This is the large wheel of a helicopter's first belt stage: 56 teeth for an 8 mm pitch belt with ISO 13050 H8M grooves, 21 mm wide. It turns at 2,830 rpm and passes 24 N m to its shaft.

Heights count from the shaft's shoulder, which is 19 mm across and carries the wheel from below. The belt's middle runs at 12 mm. The next pulley on the shaft rests on this one at 30 mm. The shaft is 14.98 mm in diameter, with a 5 × 5 × 20 mm parallel key centred at 15 mm; the key stands 2 mm out of the shaft. The driving pulley's axis is 115.3 mm away, and its flange is 62 mm across.

Expect dust, and keep the weight down. Thirty a year.

At thirty a year the wheel is milled from 7075-T6, grooves included, and the keyway is broached. Hard anodising protects the grooves from dusty belt wear.

The tip diameter is 141.2 mm and the toothed face 24 mm wide, so the belt has 1.5 mm to spare on each side. Most of the blank is removed. The rim is bored to 128 mm, which leaves 3 mm under the grooves, and a 4 mm web joins it to the hub. Five 39 mm holes open the web, with 7 mm ribs between them.

The hub is 30 mm across and 30 mm high, so it also spaces the next pulley. The key pushes with 24 N m / 7.5 mm = 3.2 kN. On 2 mm of height and 15 mm of straight length that is 107 MPa, far below the yield of 7075. The web lies at the shoulder end, so the rim is open to the cutter from above.

The model, in CadQuery:

```python
"""Lay pulley."""

import math
import cadquery as cq

BELT_PITCH = 8
BELT_LAND = 0.69
LARGE_TEETH = 56
PULLEY_FACE = 24
GROOVE_DEPTH, GROOVE_ROOT, GROOVE_FLARE, GROOVE_TIP = 3.6, 2.65, 9, 0.9  # ISO 13050 H8M: depth, root radius, angle of the flanks, tip radius
PULLEY_RIM = 128
PULLEY_WEB = 4
PULLEY_HUB = 30
SHAFT_D = 15
KEY = (5, 20, 5)
KEY_REACH = SHAFT_D / 2 + 2.3


def sin(degrees):
    return math.sin(math.radians(degrees))


def cos(degrees):
    return math.cos(math.radians(degrees))


def tip_radius(teeth):
    return teeth * BELT_PITCH / math.pi / 2 - BELT_LAND


def toothed(teeth, width):
    """The blank of an 8M pulley, with a groove on +x."""
    tip = tip_radius(teeth)
    root, reach = tip - GROOVE_DEPTH + GROOVE_ROOT, 2 * GROOVE_ROOT
    foot = (root - GROOVE_ROOT * sin(GROOVE_FLARE), GROOVE_ROOT * cos(GROOVE_FLARE))
    mouth = (foot[0] + reach * cos(GROOVE_FLARE), foot[1] + reach * sin(GROOVE_FLARE))
    groove = (
        cq.Workplane("XY")
        .moveTo(*foot)
        .threePointArc((root - GROOVE_ROOT, 0), (foot[0], -foot[1]))
        .lineTo(mouth[0], -mouth[1])
        .lineTo(*mouth)
        .close()
        .extrude(width)
        .val()
    )
    return (
        cq.Workplane("XY")
        .circle(tip)
        .extrude(width)
        .polarArray(0, 0, 360, teeth)
        .eachpoint(lambda place: groove.moved(place), combine="cut")
        .edges("|Z")
        .filter(lambda e: abs(math.hypot(e.Center().x, e.Center().y) - tip) < 0.01)
        .fillet(GROOVE_TIP)
    )


def keyed_bore(length):
    return (
        cq.Workplane("XY")
        .circle(SHAFT_D / 2)
        .extrude(length)
        .union(cq.Workplane("XY").box(KEY_REACH, KEY[0], length, centered=(False, True, False)))
    )


def large_pulley(hub_d):
    recess = (
        cq.Workplane("XY", origin=(0, 0, PULLEY_WEB))
        .circle(PULLEY_RIM / 2)
        .extrude(PULLEY_FACE - PULLEY_WEB)
    )
    hub = cq.Workplane("XY").circle(hub_d / 2).extrude(PULLEY_HUB)
    windows = (
        cq.Workplane("XY")
        .polarArray((PULLEY_RIM + hub_d) / 4, 45, 360, 5 if hub_d < 40 else 8)
        .circle(((PULLEY_RIM - hub_d) / 2 - 10) / 2)
        .extrude(PULLEY_WEB)
    )
    return toothed(LARGE_TEETH, PULLEY_FACE).cut(recess).union(hub).cut(windows)


result = large_pulley(30).cut(keyed_bore(PULLEY_HUB))
```
